- 80 a year are needed to keep ball blocks from running off the ends of profile rails while a machine is assembled or its drive is disconnected.
- The rail is 15 mm wide and 12.5 mm high, and lies in a groove 15.1 mm wide and 1 mm deep that runs on past its end.
- An M4 thread, 9 mm deep from the groove's floor, lies on the rail's centre line, 7.5 mm beyond the rail's end.
- The block wraps round the rail, from 4.5 to 24 mm above the groove's floor, and is open where the rail passes.
- Load: a carriage of up to 16 kg pushed against it slowly by hand. In normal running the blocks don't reach it.
- It mustn't damage the block's end seal.

A post narrower than the rail and no higher would slip through the block's opening. So height is what makes this a stop: 18 mm, which is 5.5 mm above the rail's top, where the block's end meets it.

It is a plain round piece turned from black acetal rod, softer than the block and kind to its seal. At 12 mm diameter it stands on the groove's floor and leaves 1.5 mm to the rail's end.

One M4 screw holds it. A full-length screw would need 18 mm of grip, so the head is sunk 13 mm, with 5 mm of plastic left under it. An M4x12 then has 7 mm of thread in the plate and doesn't come through. The 7.5 mm counterbore leaves a wall of 2.25 mm, enough for a push by hand. The top edge is chamfered 0.5 mm.

The model, in CadQuery:

```python
"""Rail stop."""

import cadquery as cq

EDGE = 0.5
STOP_D = 12
STOP_H = 18
STOP_GRIP = 5
CLEAR = {3: 3.4, 4: 4.5, 5: 5.5, 6: 6.6, 8: 9}
COUNTERBORE = {3: 6, 4: 7.5, 5: 9.5, 6: 11, 8: 14}

result = (
    cq.Workplane("XY")
    .circle(STOP_D / 2)
    .extrude(STOP_H)
    .faces(">Z")
    .edges()
    .chamfer(EDGE)
    .faces(">Z")
    .workplane()
    .cboreHole(CLEAR[4], COUNTERBORE[4], STOP_H - STOP_GRIP)
)
```
